- Passes the push of a recoil spring from a yoke's arm into the block that holds one end of a crawler's idler shaft.
- Datum: the idler's middle plane and its axis height.
- The block's flat rear face spans 60 to 118 out from the middle plane and is 90 high, centred. It has two M12 threads at 98 out, 29 above and below. The flange bolts' heads are 26.6 across.
- The arm is welded on behind: 40 wide and 20 high, centred 74 out.
- Load: 53 kN of compression through the arm. The bolts only hold the joint together.
- The whole slides between rails 92 apart in height. The turning wheel reaches 40 out.
- Mud, knocks; 240 a year.

The arm is narrow and does not sit squarely on the block: its inner 6 mm hang past the block's edge. A thick plate between the two spreads the push. The arm delivers 53 kN on 800 mm², or 66 MPa, and 20 mm of S355 bridges the overhang easily.

The outline is 68 × 88 mm with R5 corners. In height it leaves 2 mm to each rail. Across, it runs from 50 to 118 mm, which gives the arm's weld a ledge of 4 mm inside, stays 10 mm off the wheel and ends with the block's flat face.

The two holes are 13.5 mm, for easy bolting in a cramped place. They sit 15 mm from the upper and lower edges, so the bolt flanges bear fully, and those flanges clear the arm by nearly 6 mm.

The blank is laser-cut and the holes are drilled.

The model, in build123d:

```python
"""Yoke foot.

The origin is the plate's centre on the block's face: 84 out from the idler's middle plane, at its axis height.
x points outward, y runs in height, z points from the block toward the arm.
"""

from build123d import *

PLATE_T = 20
YOKE_BOLT_OUT, YOKE_BOLT_Z, FOOT_W, FOOT_H, FOOT_OUT = 98, 29, 68, 88, 84
M12_CLEAR = 13.5
FOOT_HOLES = [(YOKE_BOLT_OUT - FOOT_OUT, way * YOKE_BOLT_Z) for way in (1, -1)]

with BuildPart() as foot:
    with BuildSketch():
        RectangleRounded(FOOT_W, FOOT_H, 5)
        with Locations(*FOOT_HOLES):
            Circle(M12_CLEAR / 2, mode=Mode.SUBTRACT)
    extrude(amount=PLATE_T)

result = foot.part
```
